A soldering machine's turret stands on a gear wheel, and this part joins the two. Heights are from the wheel's top face, on the turning axis.

**Below:** the wheel has a spigot 54.94 across and 5 high. Eight M5 x 40 screws, evenly spaced on a 65 circle with the first at 0°, go down through your part and 18 mm of wheel into a bearing ring.

**Above:** the turret's base lies at 98. It takes four M6 screws from above on a 112 circle at 45°, and two 5 mm dowels on the same circle at 0° and 180°.

**Inside:** a fixed 42 mm post, with leads beside it from 80 up that reach 28 from the axis.

**Outside:** a fixed cover with a 128 hole at 43 to 45 up.

It carries about 13 kg, 69 N m of peak torque and a tilting moment of 16 N m, in flux vapour. We need 30 a year.

This is a cup with a hole in its floor, turned from heavy C45 tube and nickel-plated against flux vapour.

The outside is 124, which leaves 2 mm to the cover. The bore is 100: the M5 heads reach 37 mm from the axis, so a key gets in beside the wall, and the standing leads stay well clear of it. The wall is then 12 mm thick. The 112 circle runs down its middle and leaves 3 mm of metal on each side of an M6 thread.

The floor is 10 thick. With 18 mm of wheel under it, an M5 x 40 screw still has 12 mm in the bearing ring. The floor's 55 bore fits the spigot and centres the column.

Torque hardly loads the tube. If the two dowels took all 69 N m, each would carry 69 / 0.112 = 616 N, or 31 MPa in shear. Their holes are reamed 10 deep.

The model, in CadQuery:

```python
"""Column."""

import cadquery as cq

DECK_Z = 735
DECK_T = 15
SEAT_DEEP = 3
RING_BORE = 55
RING_H = 15
INNER_PCD = 65
RING_Z = DECK_Z + DECK_T - SEAT_DEEP
INDEX_FACE = 16
WHEEL_LAND = 2
WHEEL_Z = RING_Z + RING_H + WHEEL_LAND
COLUMN_D, COLUMN_BORE, COLUMN_FLOOR, COLUMN_PCD, COLUMN_Z = 124, 100, 10, 112, WHEEL_Z + INDEX_FACE
BASE_Z = 878
DOWEL_D = 5
THREAD = {5: (0.8, 5.5, 4), 6: (1, 6.6, 5)}


def tapped(wp, m, depth):
    """Blind threads, drilled three pitches deeper."""
    pitch = THREAD[m][0]
    return wp.cboreHole(m - pitch, m, depth, depth + 3 * pitch)


def turned(profile):
    """Revolves (diameter, z) points about z."""
    points = [(d / 2, z) for d, z in profile]
    return cq.Workplane("XZ").polyline(points).close().revolve(360, (0, 0, 0), (0, 1, 0))


COLUMN_H = BASE_Z - COLUMN_Z
COLUMN_PROFILE = [(RING_BORE + 1, 0), (COLUMN_D - 1, 0), (COLUMN_D, 0.5), (COLUMN_D, COLUMN_H - 0.5), (COLUMN_D - 1, COLUMN_H), (COLUMN_BORE, COLUMN_H), (COLUMN_BORE, COLUMN_FLOOR), (RING_BORE, COLUMN_FLOOR), (RING_BORE, 0.5)]
TOP = (0, 0, COLUMN_H)

column = turned(COLUMN_PROFILE)
column = column.faces(">Z").workplane(origin=TOP).polarArray(INNER_PCD / 2, 0, 360, 8).hole(THREAD[5][1])
column = tapped(column.faces(">Z").workplane(origin=TOP).polarArray(COLUMN_PCD / 2, 45, 360, 4), 6, 12)
column = column.faces(">Z").workplane(origin=TOP).polarArray(COLUMN_PCD / 2, 0, 360, 2).hole(DOWEL_D, 10)

result = column
```
